- Top or bottom member of the frame round an air outlet with a clear opening of 462 × 355 mm; two per unit, 600 a year.
- Datum: the middle of the opening's long edge. x runs along it, y away from the opening, and depth is measured back from the front panel's face.
- Front panel: 1 mm sheet whose cut edge lies at y = 3. M5 nuts at x = ±205, y = 17.
- Uprights of the same section meet it at both corners, at 45°, and are welded to it.
- Behind the panel, a duct frame with the same clear opening stands at a depth of 27 mm. The air comes out of it and should be led on through the panel.
- Sees air from cold and damp to nearly 80 °C, and knocks in transport.

A constant section with mitred ends calls for an extrusion: aluminium 6063-T6, sawn and drilled. One die serves the uprights too.

The section is an L. Its neck, 2 mm thick, passes the panel's edge with 1 mm to spare and runs 26 mm back, stopping 1 mm short of the duct frame. So the air is led through the panel without the two frames touching.

The border lies on the panel. It is 33 mm wide and covers the cut edge by 30 mm, with room for the 6 mm screw holes at y = 17. It is 4 mm thick for knocks, and over its last 8 mm it slopes down to 1.5 mm, so that straps and sleeves slide over it.

Over the mitres the bar is 462 + 2 × 33 = 528 mm long. White powder coat finishes it.

The model, in CadQuery:

```python
"""Grille rail."""

import cadquery as cq

SCREW_HOLE = 6
GRILLE = (462, 355)
BORDER, BORDER_T, BEVEL, NECK, NECK_T = 33, 4, 8, 26, 2
GRILLE_SCREW_U, GRILLE_SCREW_X = 17, 205
BAR_SECTION = [(0, -NECK), (NECK_T, -NECK), (NECK_T, 0), (BORDER, 0), (BORDER, 1.5), (BORDER - BEVEL, BORDER_T), (0, BORDER_T)]
clear = GRILLE[0]
screws = (-GRILLE_SCREW_X, GRILLE_SCREW_X)

# plan outline with mitred ends
mitre = (
    cq.Workplane("XY")
    .polyline([
        (-clear / 2, 0),
        (clear / 2, 0),
        (clear / 2 + BORDER, BORDER),
        (-clear / 2 - BORDER, BORDER),
    ])
    .close()
    .extrude(2 * NECK, both=True)
)

bar = (
    cq.Workplane("YZ")
    .polyline(BAR_SECTION)
    .close()
    .extrude(clear / 2 + BORDER, both=True)
    .intersect(mitre)
    .copyWorkplane(cq.Workplane("XY", origin=(0, 0, BORDER_T)))
    .pushPoints([(x, GRILLE_SCREW_U) for x in screws])
    .hole(SCREW_HOLE)
)

result = bar
```
